- Guides and ties the wires above the circuit board of a robot joint. Centre: the joint's axis; 0° is where wires from the next link arrive.
- Stands on four M3 posts on a 96 mm circle at 45°, 135°, 225° and 315°. Further posts screw on top.
- Four wires rise along the axis and twist a full turn each way. A split rubber grommet guides them; it snaps into a 10 mm hole in a 1 mm edge, and should give a little when the wires pull.
- These wires are tied down at about 41 mm radius, at 15° and 195°. The wires at 0° come up just outside 48 mm radius and need a tie 4.5 mm above the plate's underside.
- A solenoid 13 mm across passes through at 29 mm radius, 270°.
- Encoder and motor leads rise at 51 mm radius, at 80° and 113°.
- The housing is 110 mm across inside.
- 4,500 a year.

One flat part can be stand, spring and tie point at once if it is cut from sheet. It is 1 mm aluminium 5052-H32, which suits the grommet and bends without cracking at a 1 mm radius. Laser cutting makes the slots without a tool.

A band from 38 to 44 mm radius links the four posts and takes the ties. It is left open between 45° and 135°, where the motor and encoder leads come up.

The grommet sits in a 24 mm ring. Two meanders, at 0° and 180°, join that ring to the band. Each has six slots 1.2 mm wide, which leave strands about 3.8 mm wide, so the ring gives when the wires pull.

At 0° a tab 7 mm wide is bent up to 8 mm. Two notches at 4.5 mm keep the cable tie from slipping off. A loop round the solenoid leaves 0.5 mm clear all round.

The part in CadQuery (millimetres):

```python
"""Large slotted plate."""

from math import asin, atan2, cos, degrees, radians, sin
import cadquery as cq

CLEARANCE = {2: 2.2, 3: 3.4, 4: 4.5, 6: 6.6}
post_r, post_angles = 48, (45, 135, 225, 315)
pin_r, pin_angle = 29, 270
# board, slotted plate and wires
band_r, bush_ring_d, meanders, tie_r = (38, 44), 24, 6, 48.3
bush_hole = 10
SLOTTED_T, MEANDER_SLOT, MEANDER_ANGLE = 1, 1.2, 24
SOLENOID_D = 13
TIE_TAB_W = 7
TIE_TAB_H = 8
TIE_Z = 4.5
TIE_NOTCH_D = 3
BEND_R = 1

inner, outer = band_r
ring_r = bush_ring_d / 2
pitch = (inner - ring_r - MEANDER_SLOT) / (meanders - 1)
bend_x = tie_r - SLOTTED_T - BEND_R
bend_z = SLOTTED_T + BEND_R


def polar(r, angle):
    return cq.Vector(r * cos(radians(angle)), r * sin(radians(angle)), 0)


def arc(wire, r, start, end):
    """Continues a wire along a circle around the origin."""
    return wire.threePointArc(polar(r, (start + end) / 2), polar(r, end))


def edge_angle(r):
    """The angle at which the straight side of a meander, which starts from (1, 0), crosses a radius."""
    tip = polar(2 * outer, MEANDER_ANGLE)
    slope = atan2(tip.y, tip.x - 1)
    return degrees(slope - asin(sin(slope) / r))


def slot_end(k):
    """Radius and angle of the closed end of a meander's slot."""
    r = ring_r + MEANDER_SLOT / 2 + k * pitch
    bridge = 2.6 / radians(r)
    return r, bridge - MEANDER_ANGLE


def meander_sides(wire):
    """Continues a wire from the band down one meander, around the ring and up the other meander."""
    w = MEANDER_SLOT / 2
    for k in range(meanders - 2, -1, -2):
        r, end = slot_end(k)
        mouth = polar(r + w, edge_angle(r + w))
        wire = arc(wire.lineTo(mouth.x, mouth.y), r + w, edge_angle(r + w), end)
        wire = wire.threePointArc(polar(r, end) + polar(w, end - 90), polar(r - w, end))
        wire = arc(wire, r - w, end, edge_angle(r - w) if k else 180 - edge_angle(r - w))
    for k in range(1, meanders, 2):
        r, end = slot_end(k)
        end = 180 - end
        mouth = polar(r - w, 180 - edge_angle(r - w))
        wire = arc(wire.lineTo(mouth.x, mouth.y), r - w, 180 - edge_angle(r - w), end)
        wire = wire.threePointArc(polar(r, end) + polar(w, end + 90), polar(r + w, end))
        if k < meanders - 1:
            wire = arc(wire, r + w, end, 180 - edge_angle(r + w))
    return wire


def discs(points, r):
    return cq.Workplane("XY").pushPoints(points).circle(r).extrude(SLOTTED_T)


def slotted_outline():
    """A band on the standoffs, from which two meanders spring to the ring that holds the wire bush."""
    middle, half = (inner + outer) / 2, (outer - inner) / 2
    first, last = post_angles[1], post_angles[0]
    side_angle = edge_angle(inner)
    last_slot = 180 - slot_end(meanders - 1)[1]

    start = polar(outer, first)
    outline = arc(cq.Workplane("XY").moveTo(start.x, start.y), outer, first, 360 + last)
    outline = outline.threePointArc(polar(middle, last) + polar(half, last + 90), polar(inner, last))
    outline = meander_sides(arc(outline, inner, last, side_angle))
    outline = arc(outline, inner, last_slot, first)
    outline = outline.threePointArc(polar(middle, first) + polar(half, first - 90), start)
    plate = outline.close().extrude(SLOTTED_T)

    start = polar(inner, side_angle)
    opening = meander_sides(cq.Workplane("XY").moveTo(start.x, start.y))
    opening = arc(opening, inner, last_slot, side_angle).close().extrude(SLOTTED_T)
    plate = plate.cut(opening.rotate((0, 0, 0), (0, 0, 1), 180))

    for angle in post_angles:
        plate = plate.union(
            cq.Workplane("XY")
            .pushPoints([polar(post_r - 1.5, angle)])
            .slot2D(3 + 7.5, 7.5, angle)
            .extrude(SLOTTED_T)
        )
    pin = polar(pin_r, pin_angle)
    return (
        plate.cut(discs([polar(post_r, a) for a in post_angles], CLEARANCE[3] / 2))
        .union(discs([pin], SOLENOID_D / 2 + 3.2))
        .cut(discs([pin], SOLENOID_D / 2 + 0.5))
        .cut(discs([(0, 0)], bush_hole / 2))
    )


def tie_tab():
    """The tab that the wires from the side face are tied to, bent up from the band."""
    root_x = outer - 1
    notches = (
        cq.Workplane("YZ", origin=(bend_x, 0, 0))
        .pushPoints([(-TIE_TAB_W / 2, TIE_Z), (TIE_TAB_W / 2, TIE_Z)])
        .circle(TIE_NOTCH_D / 2)
        .extrude(BEND_R + SLOTTED_T)
    )
    return (
        cq.Workplane("XZ")
        .moveTo(root_x, 0)
        .lineTo(bend_x, 0)
        .tangentArcPoint((tie_r, bend_z), relative=False)
        .lineTo(tie_r, TIE_TAB_H)
        .lineTo(tie_r - SLOTTED_T, TIE_TAB_H)
        .lineTo(tie_r - SLOTTED_T, bend_z)
        .tangentArcPoint((bend_x, SLOTTED_T), relative=False)
        .lineTo(root_x, SLOTTED_T)
        .close()
        .extrude(TIE_TAB_W / 2, both=True)
        .cut(notches)
    )


result = slotted_outline().union(tie_tab())
```
